One pivot pin, used in two places on a hand-held pump: 200,000 a year, at the lowest cost. Positions run from the mid-plane between the two walls that carry it.
- Entry wall: hole 3.1 mm. Far wall: hole 2.4 mm, with a cone at its inner face that narrows to this size 4.4 mm out.
- Outer faces of the walls: 6.1 mm out in one place, 5.5 mm in the other.
- The turning part between them has a 3.2 mm bore and sprung catches. These rest 2.4 mm apart, reach up to 1.4 mm either side of the mid-plane, and can open to 3 mm.
- It goes in by hand until it clicks, and comes out without tools for cleaning.
- Worst load: 45 N across the pin, shared by both walls.
- Steam at 121 °C, ethanol.

Cost favours a moulded pin over a bought steel one, and polypropylene stands the steam. The price is strength, so I keep it solid.

The shank is 3 mm and the tip 2.3 mm, each with 0.1 mm of play in its hole. The step between them meets the far wall's cone, which centres the tip and stops the pin. A waist of 2.3 mm, 2.9 mm long, takes the catches. Its 45° flanks let a push spread them again; a square shoulder would lock.

To get it out, the tip stands 2.1 mm proud of the wider pair of walls, for a thumb. The 5.5 mm head stays about 0.4 mm clear of the wall on the other side, even with the pin pushed home, so a fingernail gets under it.

The mould parts along the axis, so the waist is no undercut and many pins fit in one tool. The waist is the weakest section in bending and has to be tested at 45 N.

The model, in FreeCAD:

```python
"""Pin."""

import FreeCAD as App
import Part
from FreeCAD import Vector

pin_d, pin_tip = 2.3, 8.2
shank_d, shank_end, step_len, waist_len = 3, 3.6, 0.6, 2.9
pin_head_d, pin_head_t, pin_head_z = 5.5, 1.2, -6.8  # a fingernail goes under the head

# Solid, with a thicker shank and a waist between the walls
r, shank, waist, flank = pin_d / 2, shank_d / 2, waist_len / 2, (shank_d - pin_d) / 2
points = [(0, pin_head_z - pin_head_t), (pin_head_d / 2, pin_head_z - pin_head_t), (pin_head_d / 2, pin_head_z), (shank, pin_head_z),
          (shank, -waist - flank), (r, -waist), (r, waist), (shank, waist + flank), (shank, shank_end), (r, shank_end + step_len),
          (r, pin_tip), (0, pin_tip)]
section = Part.Face(Part.makePolygon([Vector(x, 0, z) for x, z in points + points[:1]]))
pin = section.revolve(Vector(0, 0, 0), Vector(0, 0, 1), 360)

circles = [e for e in pin.Edges if isinstance(e.Curve, Part.Circle)]
pin = pin.makeFillet(0.4, [e for e in circles if abs(e.Curve.Radius - pin_head_d / 2) < 1e-4])

circles = [e for e in pin.Edges if isinstance(e.Curve, Part.Circle)]
pin = pin.makeFillet(0.5, [e for e in circles if abs(e.Curve.Center.z - pin_tip) < 1e-4])

result = pin
Part.show(result)
```
